Our servo motors carry their inverter in a box on one side, and weld spatter lands on it. Design a guard that keeps spatter and knocks off but lets heat out. Each machine has three motors, so 450 a year.

Datum: the motor's mounting flange and shaft axis.
- The box is 92 mm wide, runs from 27 to 186 mm behind the flange, and reaches from 37.5 to 77.5 mm off the axis.
- On its outer face are two power plugs of 22 mm diameter, 21 mm either side of the middle, 155 mm back.
- Six signal plugs of 15 mm diameter sit 25 mm either side, 50, 76 and 102 mm back.
- Each side of the box has M4 threads 60 and 140 mm back, 47.5 mm off the axis.

The plugs must come off with the guard in place. No load except knocks.

The guard is an open tray of 1 mm DC01, laser cut flat with all its holes, bent up on four sides and painted. Small reliefs at the corners let the four bends be made without welding.

It follows the box closely: 1 mm clear at the face and ends, and 0.3 mm at each side, where the four M4 screws pull it in. Outside it is 94.6 mm wide, 163 mm long and 41 mm deep.

The plug holes are 25 and 16 mm, so both sizes of plug pass through and can be pulled with the guard fitted.

Heat leaves through 3 mm vents, staggered about 9 mm apart on the face and all four walls. This opens about a tenth of the perforated area and still stops larger spatter. The field keeps clear of the plug holes and, on the side walls, of the screws.

The model, in CadQuery:

```python
"""Motor shield."""

import math
import cadquery as cq

shield_sheet = 1
motor_square = 75
box_width, box_depth, box_span = 92, 40, (27, 186)
box_face = motor_square / 2 + box_depth
power_sockets = [(-21, 155), (21, 155)]
signal_sockets = [(-25, 50), (-25, 76), (-25, 102), (25, 50), (25, 76), (25, 102)]
shield_screws, shield_screw_depth, vent_d, vent_pitch = (60, 140), 10, 3, 9
CLEARANCE = {4: 4.5, 5: 5.5, 6: 6.6, 8: 9, 10: 11, 12: 13.5, 16: 17.5}


def both(size, middle=0.0):
    return (middle - size / 2, middle + size / 2)


def grid(us, vs):
    return [(u, v) for u in us for v in vs]


def row(count, pitch, middle=0.0):
    return [middle + (k - (count - 1) / 2) * pitch for k in range(count)]


def folded(width, depth, length, thick):
    """Sheet bent to a channel along Z, open towards +Y; the inside radius is one thickness."""
    outer = (
        cq.Workplane("XY")
        .box(width, depth, length, centered=(True, False, True))
        .edges("|Z and <Y")
        .fillet(2 * thick)
    )
    inner = (
        cq.Workplane("XY")
        .box(width - 2 * thick, depth, length, centered=(True, False, True))
        .edges("|Z and <Y")
        .fillet(thick)
        .translate((0, thick, 0))
    )
    return outer.cut(inner)


shield_width, shield_span = box_width + 2 * shield_sheet + 0.6, (box_span[0] - shield_sheet - 1, box_span[1] + shield_sheet + 1)
shield_back = motor_square / 2 + 1
shield_front = box_face + 1
shield_screw_spots = grid([-motor_square / 2 - shield_screw_depth], shield_screws)


def vents(us, vs, keep_off=()):
    """A staggered field of vents between the bounds, clear of the circles (u, v, radius)."""
    columns = row(int((us[1] - us[0]) / (vent_pitch / 2)) + 1, vent_pitch / 2, sum(us) / 2)
    rows = row(int((vs[1] - vs[0]) / (vent_pitch * 0.87)) + 1, vent_pitch * 0.87, sum(vs) / 2)
    field = [(u, v) for i, u in enumerate(columns) for k, v in enumerate(rows) if (i + k) % 2 == 0]
    return [p for p in field if all(math.dist(p, c[:2]) > c[2] for c in keep_off)]


t, relief = shield_sheet, 2.5 * shield_sheet
(left, right), (low, high) = both(shield_width), shield_span
skirt = (-shield_front + 6, -shield_back - 4)
depth = shield_front + t - shield_back
corner = (0, -shield_front - t, (low + high) / 2)

sides = folded(shield_width, depth, high - low - 2 * relief, t).translate(corner)
ends = (
    folded(high - low, depth, shield_width - 2 * relief, t)
    .rotate((0, 0, 0), (0, 1, 0), 90)
    .translate(corner)
)

face_vents = vents(
    (left + 7, right - 7),
    (low + 7, high - 7),
    [(*p, 16) for p in power_sockets] + [(*p, 11.5) for p in signal_sockets],
)
side_vents = vents(skirt, (low + 7, high - 7), [(*p, 7) for p in shield_screw_spots])
end_vents = vents((left + 7, right - 7), skirt)

face_plane = cq.Workplane("XZ", origin=(0, -shield_front, 0))
side_plane = cq.Workplane("YZ", origin=(left, 0, 0))
end_plane = cq.Workplane("XY", origin=(0, 0, low))

result = (
    sides.union(ends)
    .cut(face_plane.pushPoints(power_sockets).circle(25 / 2).extrude(t))
    .cut(face_plane.pushPoints(signal_sockets).circle(16 / 2).extrude(t))
    .cut(side_plane.pushPoints(shield_screw_spots).circle(CLEARANCE[4] / 2).extrude(shield_width))
    .cut(face_plane.pushPoints(face_vents).circle(vent_d / 2).extrude(t))
    .cut(side_plane.pushPoints(side_vents).circle(vent_d / 2).extrude(shield_width))
    .cut(end_plane.pushPoints(end_vents).circle(vent_d / 2).extrude(high - low))
)
```
